Rental mowers get stuck on banks and are winched out by the nose. A shackle hangs under the middle of the front bumper bar, and this part holds it there.

- Bar: steel tube 50 mm deep front to back, corners rounded 6 mm, its underside 28 mm above the shackle pin's axis. The pin lies across the machine.
- Shackle: 16 mm pin, 26 mm between its jaws, eyes 36 mm across. It must swing freely forward and down.
- Pull: 8.5 kN straight ahead, the machine's full weight.
- Nothing else is near.
- Knocks, mud and wet; 300 a year.

A flat plate on edge, in line with the pull, is stiffest where it matters and needs only a laser cut. I weld 8 mm S235 to the bar's underside.

The pull acts 28 mm below the weld: 8,500 × 28 = 238 N·m. A root 44 mm long and 8 mm thick has a section modulus of 2,580 mm³, so it sees 92 MPa. The 44 mm also stays within the 50 mm bar. Its ends reach 3 mm onto the rounded corners, where the weld fills a gap of under 1 mm.

The hole is 17 mm, which gives the pin 1 mm of play. In front of it remain 13.5 mm of plate; tearing out along two planes means 8,500 / (2 × 13.5 × 8) = 39 MPa.

The lower end is rounded to 21 mm so that the shackle turns round it. Its eyes clear the bar by 10 mm.

The part in build123d (millimetres):

```python
"""Tow lug."""

import math
from build123d import *

RAIL_X = (-1442, -372)
RAIL_TOP = 523
BAR_W = 50
BAR_H = 80
PUSH_BOTTOM = RAIL_TOP - BAR_H
PUSH_X = RAIL_X[0] - BAR_W / 2
TOW_EYE = (PUSH_X, 415)


def outline(corners):
    """The face inside these corners; a third number rounds a corner."""
    points, ends, edges = [Vector(c[:2]) for c in corners], [], []
    for k, b in enumerate(points):
        u, v = (points[k - 1] - b).normalized(), (points[(k + 1) % len(points)] - b).normalized()
        back = corners[k][2] / math.tan(math.radians(u.get_angle(v)) / 2) if len(corners[k]) > 2 else 0
        ends.append((b + u * back, b + v * back, -u))
    for k, (start, end, way) in enumerate(ends):
        if (start - ends[k - 1][1]).length > 1e-6:
            edges.append(Edge.make_line(ends[k - 1][1], start))
        if (end - start).length > 1e-6:
            edges.append(Edge.make_tangent_arc(start, way, end))
    face = Face(Wire(edges))
    return face if face.normal_at().Z > 0 else -face


def holes(d, places):
    with Locations(*places):
        Circle(d / 2, mode=Mode.SUBTRACT)


with BuildPart() as lug:
    with BuildSketch(Plane.XZ):
        add(outline([(-22, -22, 21), (22, -22, 21), (22, PUSH_BOTTOM - TOW_EYE[1]), (-22, PUSH_BOTTOM - TOW_EYE[1])]))
        holes(17, [(0, 0)])
    extrude(amount=4, both=True)

result = lug.part
```
